At the back of a toy buggy's roll cage, something must tie the left and right sides together. It is also a natural handle, so it may carry the whole car at its middle: 9.3 N at rest, and about 12 N in a brisk lift.

Datum: x forward from midway between the axles, y from the centre line, z from the floor (mm).

- Each cage side has two round sockets that open toward the centre line, 2.62 mm across and 3.1 mm deep, each in a round boss 4.6 mm across that ends flush with the socket's mouth.
- The sockets' mouths are at x = −129: one pair at y = ±37.5, z = 102, the other at y = ±41, z = 93.
- The sides are brought together along y and cemented.
- The rails that it meets are 4 mm round.
- A moulded mound on the deck ends at x = −124.

Two bars between the four sockets do the job, and since all the sockets lie at x = −129 the bars share one plane. An ABS moulding can then part straight through both of them, with no slides.

The bars are 4 mm round to match the rails. Even if the lower one took the lift alone as a simple beam, it would see 12 × 82 / 4 / 6.28 = 39 MPa, just under the 40 or so that ABS bears.

Each end steps down to a peg 2.5 mm across and 2.8 mm long. In the sockets that leaves 0.12 mm on the diameter and 0.3 mm at the bottom for cement, and the shoulder sets the cage's width.

A 1.6 mm web joins the bars on each side, so that they handle as one piece and can't twist apart. The middle stays open.

Each web's upper outer corner lies at y = ±35.9, 1.6 mm inside the shoulder. With the corner only 0.6 mm inside, the web's sloping outer edge would run 0.14 mm into the underside of the upper socket's boss, and keep the shoulder from seating. Now it passes 0.6 mm clear.

The model, in CadQuery:

```python
"""Tail frame."""

import cadquery as cq

TUBE_R = 2
PEG_D = 2.5
PEG_LENGTH = 2.8
TAIL_BARS = ((-129, 37.5, 102), (-129, 41, 93))


def cross_bar(x, y, z, r=TUBE_R):
    """A solid round bar across the car with a peg at each end."""
    pegs = (
        cq.Workplane("XZ", origin=(x, 0, z))
        .circle(PEG_D / 2)
        .extrude(y + PEG_LENGTH, both=True)
        .faces("<Y or >Y")
        .edges()
        .chamfer(0.3)
    )
    bar = cq.Workplane("XZ", origin=(x, 0, z)).circle(r).extrude(y, both=True)
    return bar.union(pegs)


(x, top_y, top_z), (_, low_y, low_z) = TAIL_BARS
webs = (
    cq.Workplane("YZ", origin=(x, 0, 0))
    .polyline([(18, low_z), (low_y - 1.2, low_z), (top_y - 1.6, top_z), (23, top_z)])  # their outer edges clear the upper sockets' bosses
    .close()
    .extrude(0.8, both=True)
    .mirror("XZ", union=True)
)

tail = webs
for bar in TAIL_BARS:
    tail = tail.union(cross_bar(*bar))

result = tail
```
